Base of a disposable vacuum filter: it screws onto a bottle, carries the filter disc and leads air to a pump. 500,000 a year. Sizes in mm; heights from its lower edge.

- Bottle: GL45 cap thread 45.3 x 4, neck bore 30, closed lip at 19.5, shoulder 24 below the lip.
- Gasket on the lip: 45.6 x 32 x 1.5, 40 Shore A; squeeze it by a fifth.
- Filter disc: 50 x 0.12, underside at 40.6, open over 44, pressed down by 106 N. Beneath: gaps at most 2.5, space 2 mL.
- Polystyrene funnel, joined for good: groove from 50 to 53.2 diameter, roof at 42.5, mouth at 39.9.
- Elbow socket, axis at 24.8: mouth 31.8 from the bottle's axis, 7.16 bore at 34.3, narrowing 1 in 20 outward; engage 9.
- Cotton air plug, 5 x 8, stays in this part.
- 10 N sideways, 44 beyond the socket's mouth.
- Aqueous filtrate stays out of the air path. Radiation sterilised.

The hose tug and the weld to the funnel decide the material. At the plug's seat the side tube is 7.26 mm outside and 4.53 mm inside, so 10 N on 44 mm gives 14 MPa. ABS would carry that, but it does not mix with the funnel's polystyrene in the melt, so the weld could not be relied on. High-impact polystyrene welds to the funnel and is tough enough for a thread; it yields at 20 MPa or more, 1.4 times the tug's stress.

It is injection moulded, with an unscrewing core and two slides along the tube, which leave the sealing taper seamless. Skirt and neck have 1.5 mm walls.

Sixty-four ribs in five lengths keep the gaps under the disc within about 2 mm. The floor between them slopes to a 7 mm drain and holds under 1.7 mL. A ring-shaped air chamber surrounds the 16.5 mm spout, which ends 9.8 mm below the air port's axis.

A bead 0.35 mm high in the roof squeezes the gasket 23%. On top, a ring 1.2 mm wide enters the funnel's groove with 0.2 mm clear each side; its ridge melts in an ultrasonic weld. The plug is squeezed in a 4.7 mm bore, against a step.

CAD program (build123d, mm):

```python
"""Collar."""

from math import radians, tan
from build123d import *

DRAFT = tan(radians(1))
CORE_ANGLE = 0.6
CORE_DRAFT = tan(radians(CORE_ANGLE))
SLIDE_DRAFT = tan(radians(3))
MEMBRANE_D = 50
OPEN_D = 44  # open over 15.2 cm2; outside that the disc is heat-sealed to its seat in a band 2 wide
PLUG_D, PLUG_L = 5, 8
COLLAR_WALL = 1.5
THREAD_D = 45.3
THREAD_START = 7.5
LEAD_IN = 0.5
SKIRT_D, SKIRT_H, SKIRT_ROUND = 48.3, 22.5, 2.2
ROOF_Z = 21
SEAL_D, SEAL_W, SEAL_H = 38.5, 0.8, 0.35  # bead over the bottle's lip; sunk right in, it squeezes the gasket 23%
NECK_D, NECK_LEAN = 35, 0.4
FLANGE_D, FLANGE_Z = 52.8, 38.4
TAB_SPAN, TAB_T, TAB_BEVEL = 60.4, 1, 20
TAB_W = 6
SPOUT_D, SPOUT_WALL, SPOUT_Z = 16.5, 1.2, 15
SEAT_D, SEAT_Z = MEMBRANE_D + 0.4, 40.6
RING_Z = 42.5  # raised ring; its top is the weld's face and its stop
RIDGE_ROOT, RIDGE_CREST, RIDGE_H = 0.5, 0.1, 0.35  # energy ridge, drawn as moulded: the weld melts it and spreads it over the ring
DRAIN_D, DISH_RIM, DISH_DEEP = 7, 0.6, 1.7  # floor under the membrane
DRAIN_Z = SEAT_Z - DISH_DEEP
RIB_ROOT, RIB_CREST, RIB_ROUND = 0.9, 0.4, 0.15  # the membrane spans 2 at most between round crests
RIBS, RIB_SETS = 64, [(0, 4, 11), (1.6, 4, 3), (3, 8, 7), (6, 16, 1), (12, 32, 0)]  # inner radius, count, first place
PORT_Z, PORT_D, PORT_BLEND = 24.8, 8, 1.2
PORT_TAPER, PORT_END = 1 / 20, 40.8
PORT_BORE, PASSAGE_D = 4.7, 3.9  # the plug is squeezed in the first and lies on the step to the second
PLUG_X = PORT_END - LEAD_IN - PLUG_L
PORT_AXIS = Axis((0, 0, PORT_Z), (1, 0, 0))


def half_section(*corners, plane=Plane.XZ):
    """A closed sketch through corners (x, y) or (x, y, fillet radius)."""
    with BuildSketch(plane) as sketch:
        with BuildLine():
            FilletPolyline([c[:2] for c in corners], radius=[c[2] if c[2:] else 0 for c in corners], close=True)
        make_face()
    return sketch.sketch


def port_r(x):
    """Outside radius of the side tube at x from the collar's axis."""
    return (PORT_D - (x - NECK_D / 2) * PORT_TAPER) / 2


def port_bore():
    """The plug's seat in the side tube, and the air passage from there to the middle of the air chamber."""
    start, seat, passage = (NECK_D + SPOUT_D) / 4, PORT_BORE / 2, PASSAGE_D / 2
    with BuildPart() as bore:
        revolve(half_section(
            (start, 0), (start, passage - (PLUG_X - start) * CORE_DRAFT), (PLUG_X, passage), (PLUG_X, seat - PLUG_L * CORE_DRAFT),
            (PLUG_X + PLUG_L, seat), (PORT_END, PLUG_D / 2 + 0.1), (PORT_END, 0), plane=Plane.XY.offset(PORT_Z)), PORT_AXIS)
    return bore.part


def collar_room():
    """The collar's underside: threaded bore, sealing bead, air chamber, the bore of the spout and the drain."""
    bore, chamber, spout, mouth = THREAD_D / 2, NECK_D / 2 - COLLAR_WALL, SPOUT_D / 2, SPOUT_D / 2 - SPOUT_WALL
    lean, guide = (DRAIN_Z - SPOUT_Z) * CORE_DRAFT, bore + THREAD_START * CORE_DRAFT
    seal_out, seal_in = (SEAL_D + SEAL_W) / 2, (SEAL_D - SEAL_W) / 2

    def under_floor(r):
        return DRAIN_Z - COLLAR_WALL + (DISH_DEEP - DISH_RIM) * (2 * r - DRAIN_D) / (OPEN_D - DRAIN_D)

    with BuildPart() as room:
        revolve(half_section(
            (0, 0), (guide + LEAD_IN, 0), (guide, LEAD_IN), (bore, THREAD_START), (bore, ROOF_Z, SKIRT_ROUND - COLLAR_WALL),
            (seal_out + SEAL_H, ROOF_Z), (seal_out, ROOF_Z - SEAL_H), (seal_in, ROOF_Z - SEAL_H), (seal_in - SEAL_H, ROOF_Z), (chamber, ROOF_Z, 0.5),
            (chamber - NECK_LEAN, under_floor(chamber), 0.7), (spout + lean, under_floor(spout), 0.7),
            (spout, SPOUT_Z, 0.3), (mouth, SPOUT_Z, 0.3), (mouth - lean, under_floor(mouth), 0.7),
            (DRAIN_D / 2 + COLLAR_WALL * DRAFT, under_floor(DRAIN_D / 2), 0.4), (DRAIN_D / 2, DRAIN_Z), (0, DRAIN_Z)), Axis.Z)
    return room.part


skirt, neck, flange, ring = SKIRT_D / 2, NECK_D / 2, FLANGE_D / 2, (FLANGE_D + SEAT_D) / 4
shoulder_z = SKIRT_H + (skirt - neck) * SLIDE_DRAFT
neck_z = FLANGE_Z - (flange - neck) * SLIDE_DRAFT
root = neck - COLLAR_WALL
with BuildPart() as collar:
    # Skirt, neck and flange, with the raised ring, the membrane's seat and the dished floor
    revolve(half_section(
        (0, 0), (skirt, 0), (skirt, SKIRT_H, SKIRT_ROUND), (neck, shoulder_z), (neck - NECK_LEAN, neck_z, 0.5),
        (flange, FLANGE_Z), (flange, RING_Z), (SEAT_D / 2, RING_Z),
        (SEAT_D / 2, SEAT_Z), (OPEN_D / 2, SEAT_Z), (OPEN_D / 2, SEAT_Z - DISH_RIM, 0.3),
        (DRAIN_D / 2, DRAIN_Z), (0, DRAIN_Z)), Axis.Z)
    # Energy ridge for the weld
    revolve(half_section((ring - RIDGE_ROOT / 2, RING_Z), (ring + RIDGE_ROOT / 2, RING_Z),
                         (ring + RIDGE_CREST / 2, RING_Z + RIDGE_H), (ring - RIDGE_CREST / 2, RING_Z + RIDGE_H)), Axis.Z)
    # Tapered side tube, blended into neck and shoulder
    revolve(half_section((root, 0), (root, port_r(root)), (PORT_END, port_r(PORT_END), 0.4), (PORT_END, 0),
                         plane=Plane.XY.offset(PORT_Z)), PORT_AXIS)
    fillet(collar.edges(Select.NEW), PORT_BLEND)
    # The inside and the air passage
    add(collar_room(), mode=Mode.SUBTRACT)
    add(port_bore(), mode=Mode.SUBTRACT)
    # Support ribs of five lengths, level with the seat; the longest cross over the drain
    rib = half_section((-RIB_ROOT / 2, DRAIN_Z), (RIB_ROOT / 2, DRAIN_Z), (RIB_CREST / 2, SEAT_Z, RIB_ROUND),
                       (-RIB_CREST / 2, SEAT_Z, RIB_ROUND), plane=Plane.YZ)
    for inner, count, first in RIB_SETS:
        with PolarLocations(inner, count, first * 360 / RIBS):
            add(extrude(rib, OPEN_D / 2 + 1 - inner, dir=(1, 0, 0), mode=Mode.PRIVATE))
    # Two opposite tabs, bevelled underneath
    with BuildSketch(Plane.XY.offset(FLANGE_Z + TAB_T)):
        RectangleRounded(TAB_SPAN, TAB_W, 1)
        Rectangle(SEAT_D - 2 * COLLAR_WALL, TAB_W, mode=Mode.SUBTRACT)
    extrude(amount=-TAB_T, taper=TAB_BEVEL)

result = collar.part
```
